When a motor's brake loses its current, springs push this part against a friction disc; when the current returns, a magnet pulls it back. It must carry the magnet's flux and must not turn.

The magnet's poles reach from 36 to 102 mm across, with the coil between 57.5 and 78. Six springs on a 90 circle push with 162 N each. The disc's lining runs from 56 to 79 across; the disc is 6 mm thick. Three fixed pins, 8 mm across, stand on an 89 circle at 90°, 210° and 330°, and resist the torque: 20 N m over the disc's two faces. They hold a counter plate 11.95 mm from the poles. Between poles and plate lie this part, the disc and 0.15 mm of travel.

The shaft's circlip sweeps 34 mm; the casing is 109 mm across. Leads pass at the bottom: three of 2.6 mm at x = −6, 0, 6 and y = −45.2, and two thin ones further out. 3,000 a year, running dry.

Thickness follows from the stack: 11.95 less 6 for the disc and 0.15 of travel leaves 5.8 mm. Any error in it goes straight into the air gap, so the plate is laser cut from C45 and its faces are ground.

Its rim is 101.94 across and covers the whole outer pole, with 3.5 mm to the casing. The 36 mm bore matches the inner pole and clears the circlip.

Three holes of 8.2 slide on the pins with 0.2 of play. That lets the plate move freely, at the price of a slight turn when torque reverses. One face carries half the torque, so each pin takes 10 N m / 44.5 mm / 3 = 75 N, little for a 5.8 mm thick plate.

A notch 23 wide, starting 43 mm below the centre, lets the leads past. It stays outside the lining, which ends at radius 39.5, so the friction face is whole.

CAD program (OpenSCAD, mm):

```openscad
// Brake armature. Slides on the three spacers, which take its torque.

$fn = 192;

BRAKE_D = 102;
BRAKE_PLAY = 0.06;
BRAKE_BORE_D = 36;
ARMATURE_T = 5.8;
SPACER_CIRCLE = 89;
SPACER_ANGLES = [90, 210, 330];
SPACER_D = 8;
SPACER_PLAY = 0.2;
NOTCH_AT = 43;
NOTCH_W = 23;
NOTCH_R = 5.5;

bore = BRAKE_BORE_D;
hole = SPACER_D + SPACER_PLAY;
thickness = ARMATURE_T;

module on_circle(diameter, angles) {
    for (angle = angles)
        rotate(angle) translate([diameter / 2, 0]) children();
}

module rectangle_rounded(width, height, radius) {
    offset(r = radius)
        square([width - 2 * radius, height - 2 * radius], center = true);
}

// The brake's parts share one rim, with a notch for the motor's leads.
module brake_outline(bore) {
    difference() {
        circle(d = BRAKE_D - BRAKE_PLAY);
        circle(d = bore);
        translate([0, -NOTCH_AT - 20 / 2])
            rectangle_rounded(NOTCH_W, 20, NOTCH_R);
    }
}

linear_extrude(height = thickness)
    difference() {
        brake_outline(bore);
        on_circle(SPACER_CIRCLE, SPACER_ANGLES) circle(d = hole);
    }
```
